A toothed belt drives a bicycle's rear wheel. Design the wheel that it turns at the hub, measuring outward from the shoulder of the hub's freewheel body.

- Freewheel body: nine splines, 35 mm nominal, 16.5 mm long. A lockring 42 mm across closes the outer end, bearing on this part.
- Belt: 11 mm pitch, 12 mm wide, running with its middle 8.5 mm from the shoulder.
- The front wheel has 55 teeth, and a flange that guides only the belt's inner edge. The outer edge must be guided here.
- Overall ratio: between 2.5 and 3 to 1.
- Greatest torque at the crank: 255 N m.
- No lubrication, with grit and salt water on the teeth. 20,000 a year.

Twenty teeth give 55 / 20 = 2.75 to 1, in the middle of the range. The torque here is then 255 / 2.75 = 93 N m.

Grit wears the teeth and salt attacks them, so I want stainless steel. Teeth and splines all run along the axis, which suits sintering: one pressing forms them without cutting, and the volume pays for the die.

The part is 17 mm wide, so it stands 0.5 mm proud of the splines and the lockring clamps it against the shoulder. A flange 2 mm thick, 4 mm above the teeth, lies at the outer end. It leaves the 12 mm belt 0.5 mm of play. The tooth gaps are round-bottomed, 3.3 mm in radius, and stop at the flange.

The nine splines have 0.05 mm of play and bear at about 32 MPa. More than 12 mm of metal remains between them and the tooth gaps.

The model, in FreeCAD:

```python
"""Rear pulley. Its flange lies outboard and the front pulley's inboard, so that they guide the belt between them.

z runs inward from the outer end; the hub's shoulder is at z = 17.
"""

from math import radians
import FreeCAD as App
import Part
from FreeCAD import Vector

BELT_PITCH = 11
REAR_TEETH = 20
PULLEY_W = 17
FREEHUB_D, SPLINES = 35, 9  # nine-spline cassette body


def polar_array(shape, count):
    return [
        shape.rotated(Vector(0, 0, 0), Vector(0, 0, 1), i * 360 / count)
        for i in range(count)
    ]


def splines(d, play=0):
    """The narrow key spline is drawn like the others"""
    length, width = 3.4 + 2 * play, 5 + 2 * play
    key = Part.makeBox(
        length, width, PULLEY_W, Vector(d / 2 - 2 - length / 2, -width / 2, 0)
    )
    upright = [e for e in key.Edges if abs(e.tangentAt(e.FirstParameter).z) > 0.99]
    key = key.makeFillet(0.5, upright)
    core = Part.makeCylinder(d / 2 - 1.5 + play, PULLEY_W)
    return core.multiFuse(polar_array(key, SPLINES))


def pulley_r(teeth):
    return teeth * BELT_PITCH / radians(360) - 0.8


def tooth_gaps(teeth):
    gap = Part.makeCylinder(3.3, PULLEY_W - 2, Vector(pulley_r(teeth) - 1.1, 0, 2))
    return Part.makeCompound(polar_array(gap, teeth))


r = pulley_r(REAR_TEETH)
result = (
    Part.makeCylinder(r, PULLEY_W)
    .fuse(Part.makeCylinder(r + 4, 2))
    .cut(splines(FREEHUB_D, 0.05))
    .cut(tooth_gaps(REAR_TEETH))
    .removeSplitter()
)
Part.show(result)
```
